An electric motor stands upright on a furnace's fan housing, and we need the piece between them. Take the housing's top face as zero.

The housing has a spigot 180 mm in diameter and 4 high, and four M12 threads on a 215 mm circle. The motor is an IEC 100 B5: a 250 mm flange, a 180 x 4 spigot pointing down, four bolts on 215, and a shaft that stands 60 mm out. Long M12 bolts go through motor and stool into the housing.

The fan shaft ends at -9. A jaw coupling, 65 mm across, needs 20 mm between the two shaft ends. The upper half's set screw is 17.5 mm above the motor shaft's end and has to be reached with a key. Nobody may get a finger into the coupling. The stool stands between the two side plates of the arm that carries the furnace's lid. They pass it on the -Y and +Y sides, 30 mm clear of a 250 mm flange, and cover its whole height. Toward the arm's free end, +X, 195 mm is clear. The motor weighs 21 kg and gives 28 N m at its peak. 60 a year.

The shafts set the height: -9 + 20 + 60 = 71 mm from housing to motor.

A closed ring is the simplest stool. It holds both flanges, and it is also the coupling's guard. Its outside is 250 like the motor's flange. A straight 180 bore takes both spigots, so one cut lines the motor up with the fan shaft.

Four 14.5 mm holes on the 215 circle pass the M12 bolts. They lie in the middle of the 35 mm wall, with 10 mm of metal on either side. Their play doesn't matter, since the spigots do the centring.

Two opposite 10 mm holes, 28.5 mm up, are level with the set screw. A key goes through, a finger doesn't, and they let the inside breathe. They lie along X. Along Y they would face the arm's side plates: the key has to slide in over 90 mm, only 30 mm is free outside, and so it couldn't reach the screw. Along X one hole faces the arm's free end, with 195 mm of room for a long key, and the shaft is turned until the screw faces that hole. The four bolts would also take the stool a quarter turn round, so the fitter has to set it with a hole toward the free end.

S235, turned and zinc-plated, suits 60 a year without a casting pattern. At 13 kg the ring is heavy, but it stands stiffly under the motor.

The part in FreeCAD (millimetres):

```python
"""Motor stool."""

import math

import FreeCAD as App
import Part
from FreeCAD import Vector

LID_TOP = 1675
SEAT_RING_T = 18
MOTOR_Z = 1788
MOTOR_FLANGE = 250
MOTOR_BOLTS = 215
MOTOR_SPIGOT = 180
MOTOR_SHAFT_L = 60
COUPLING_HUB = 35
HOUSING_FLANGE_T = 24
HOUSING_SEAT = LID_TOP + SEAT_RING_T
STOOL_Z = HOUSING_SEAT + HOUSING_FLANGE_T
STOOL_HOLE, STOOL_VENT = 14.5, 10
STOOL_VENT_Z = MOTOR_Z - MOTOR_SHAFT_L + COUPLING_HUB / 2 - STOOL_Z

height = MOTOR_Z - STOOL_Z
stool = Part.makeCylinder(MOTOR_FLANGE / 2, height).cut(
    Part.makeCylinder(MOTOR_SPIGOT / 2, height)
)
stool = stool.makeChamfer(0.5, [e for e in stool.Edges if isinstance(e.Curve, Part.Circle)])

holes = []
for i in range(4):
    angle = math.radians(45 + 90 * i)
    x = MOTOR_BOLTS / 2 * math.cos(angle)
    y = MOTOR_BOLTS / 2 * math.sin(angle)
    holes.append(Part.makeCylinder(STOOL_HOLE / 2, height + 2, Vector(x, y, -1)))

# vents along the arm; a key reaches the coupling's set screw through the one at +X
holes.append(
    Part.makeCylinder(
        STOOL_VENT / 2,
        MOTOR_FLANGE + 2,
        Vector(-MOTOR_FLANGE / 2 - 1, 0, STOOL_VENT_Z),
        Vector(1, 0, 0),
    )
)

result = stool.cut(holes)
Part.show(result)
```
